Seal a small electrical receptacle to the top of a cast motor housing against coolant and oil splash, to IP65. The receptacle has a 25.4 mm square flange, held by four M3 screws on an 18.26 mm square, and a round shell of 14 mm that reaches down into the housing. All sizes are centred on the shell. The housing's flat, as-cast pad is 27 mm square, and its opening is a cross, 20 mm long and 12.3 mm wide in both directions. The joint may reach the temperature of a warm motor and is opened only for repair. 4,000 a year.

Oil and coolant call for nitrile rubber, and a joint between two flat faces needs only a flat gasket, die-cut from 1 mm sheet. The screws squeeze it by a fifth, to 0.8 mm, to fill small marks in the casting without pushing the rubber out.

The outside follows the flange at 25.4 mm square, with corners of 3.57 mm radius round the screws. The pad's opening reaches 10 mm from the centre, so the land out to the flange's edge is 12.7 − 10 = 2.7 mm. Beside the screw holes it narrows to 1.5 mm, so the seal there is to be tested.

The middle hole is 16 mm, which leaves 1 mm all round the shell so that it cannot drag the rubber down. The screw holes are 3.2 mm. Between them and the middle hole 3.3 mm of rubber is left, so the gasket handles in one piece.

The model, in FreeCAD:

```python
"""Brake gasket."""

import math
import FreeCAD as App
import Part
from FreeCAD import Vector

RECEPTACLES = {
    "brake": dict(z=64, y=94, pad=27, flange=25.4, pitch=18.26, thread=15.88, lead=25.4 / 24, length=14.3, lip=13.6, bore=11.6, rear=14, hole=16),
    "power": dict(z=234.5, y=100, pad=43, flange=41.3, pitch=31.75, thread=34.93, lead=25.4 / 18, length=19, lip=32, bore=29.6, rear=31, hole=33),
    "feedback": dict(z=283, y=85.5, pad=38.5, flange=38.1, pitch=29.36, thread=31.75, lead=25.4 / 18, length=19, lip=29.4, bore=26.6, rear=28, hole=32)}
GASKET = 1


def polar(r, angle):
    return r * math.cos(math.radians(angle)), r * math.sin(math.radians(angle))


def around(r, count, start=0):
    return [polar(r, start + 360 * k / count) for k in range(count)]


def square(pitch):
    return around(pitch / math.sqrt(2), 4, 45)


def receptacle_flange(kind, bore, thickness):
    size = RECEPTACLES[kind]
    flange = size["flange"]
    plate = Part.makeBox(flange, flange, thickness, Vector(-flange / 2, -flange / 2, 0))
    corners = [e for e in plate.Edges if e.BoundBox.ZLength > thickness / 2]
    plate = plate.makeFillet((flange - size["pitch"]) / 2, corners)
    holes = [Part.makeCylinder(bore / 2, thickness)]
    for x, y in square(size["pitch"]):
        holes.append(Part.makeCylinder(3.2 / 2, thickness, Vector(x, y, 0)))
    return plate.cut(holes)


kind = "brake"

result = receptacle_flange(kind, RECEPTACLES[kind]["hole"], GASKET)
Part.show(result)
```
